A jib 1200 long between pins is a box beam with two 6 mm side plates, 68 apart inside, and this part closes its underside; the sides' lower edges will be cut to its line, except round the lift cylinder's pin. Measured along from the first pin, bosses 60 in diameter sit at 0 and 1200, and the lift cylinder's eye, 50 in diameter and 67 wide, swings on a pin at 960, 35 below the pins' line, with the cylinder lying under the beam towards the first pin. From 870 to 1070 the sides reach down past this part, to 67 below the pins' line, and carry the cylinder's pin. The cylinder pushes its pin away from the first one with up to 28 kN, which stretches the beam between them; four are needed a year, on a machine that works in dust and spray.

The cylinder's eye fills the space between the side plates, so the underside has to rise over it. I run the flange from 47 mm below the pins' line near the first boss up to 12 above at 900, then down again to 36 below near the second. Over the eye that leaves about 10 mm.

One bend of some 15° makes this line, so a single strip of 6 mm S355, laser-cut and bent once at a 10 mm inside radius, replaces two strips and a seam at the most loaded place. It is 68 wide, to fit between the sides, and is welded along both edges. Even if it took the whole force alone, 28 000/(68 x 6) is 69 MPa. It stops 45 mm along from each pin, clear of the bosses.

The model, in CadQuery:

```python
"""Bottom flange."""

import cadquery as cq

JIB_L = 1200
BEAM_W = 80
BEAM_T = 6
BEAM_BOTTOM = [(0, -50), (900, 12), (JIB_L, -45)]
BEND_R = 10  # inside radius


def along_line(a, b, x):
    return x, a[1] + (b[1] - a[1]) * (x - a[0]) / (b[0] - a[0])


line = BEAM_BOTTOM
width = BEAM_W - 2 * BEAM_T

# The lower face runs through the points, and the metal lies to its left.
points = [along_line(*line[:2], 45), line[1], along_line(*line[1:], JIB_L - 45)]
start, bend, end = [cq.Vector(x, y, 0) for x, y in points]
ways = [(bend - start).normalized(), (end - bend).normalized()]
lefts = [cq.Vector(-w.y, w.x, 0) for w in ways]
across = bend + (lefts[0] + lefts[1]) * (BEAM_T / (1 + lefts[0].dot(lefts[1])))

section = [
    start,
    bend,
    end,
    end + lefts[1] * BEAM_T,
    across,
    start + lefts[0] * BEAM_T,
]

result = (
    cq.Workplane("XY")
    .polyline([(p.x, p.y) for p in section])
    .close()
    .extrude(width)
    .edges(cq.selectors.NearestToPointSelector((bend.x, bend.y, width / 2)))
    .fillet(BEND_R)
    .edges(cq.selectors.NearestToPointSelector((across.x, across.y, width / 2)))
    .fillet(BEND_R + BEAM_T)
)
```
